Two upright filters in a pool robot's debris container separate the dirt bins from the clean water in the middle. Design the frame that carries the fine polyester mesh of one filter.

- It slides down between the container's side walls, which are 244 mm apart at the bottom and slightly more at the top.
- Height between the container's floor there and the flat filter that closes it above: 50 mm.
- Guides at both ends leave a slot of 3.2 mm and cover the last 4 mm of the frame. On the clean side a sill backs the lowest 6 mm and a keel the top 13 mm.
- A clogged mesh can put 5 kPa on the whole face, toward the clean side.
- The mesh is bonded to one face and needs a land all round.
- The owner takes it out to rinse it. 60,000 a year.

The slot fixes the thickness at 3 mm, and the room gives a plate of 243 x 49.6 mm, with a few tenths of play so that it slides in wet and dirty.

What remains is how much to open. Four windows of 52 x 35.6 mm leave 7 mm of land along top and bottom and 9.5 mm at the ends, enough to bond the mesh.

Three bars, 5 mm wide, divide the windows. Each carries the pressure on 57 mm of width. Even if sill and keel held the frame only at its very edges and the bar spanned the full height, its stress would be 0.005 x 57 x 49.6² / 8 / 7.5 = 12 MPa, about a third of what ABS bears. But the frame can't do without sill and keel: held by the guides alone, its two 7 mm lands would span 235 mm at 0.005 x 49.6 x 235² / 8 / 21 = 82 MPa, and break.

The frame is a flat ABS moulding that lies wholly in one half of the mould. The windows have 3 mm corners.

The model, in CadQuery:

```python
"""Side filter frame."""

import cadquery as cq

WALL = 3
RUN = 0.2
BIN_TOP_Z = 160
TUNNEL_Z = 107
FILTER_T = 3
FILTER_BAR = 7
SIDE_FILTER_X = 121.5
SIDE_PANES = 4
SIDE_FILTER_H = BIN_TOP_Z - TUNNEL_Z - WALL - 2 * RUN

pitch = 2 * (SIDE_FILTER_X - FILTER_BAR) / SIDE_PANES
panes = (
    cq.Workplane("XY")
    .rarray(pitch, 1, SIDE_PANES, 1)
    .rect(pitch - 5, SIDE_FILTER_H - 2 * FILTER_BAR)
    .extrude(FILTER_T)
    .edges("|Z")
    .fillet(3)
)
frame = (
    cq.Workplane("XY")
    .rect(2 * SIDE_FILTER_X, SIDE_FILTER_H)
    .extrude(FILTER_T)
    .edges("|Z")
    .fillet(1.5)
    .cut(panes)
)

result = frame
```
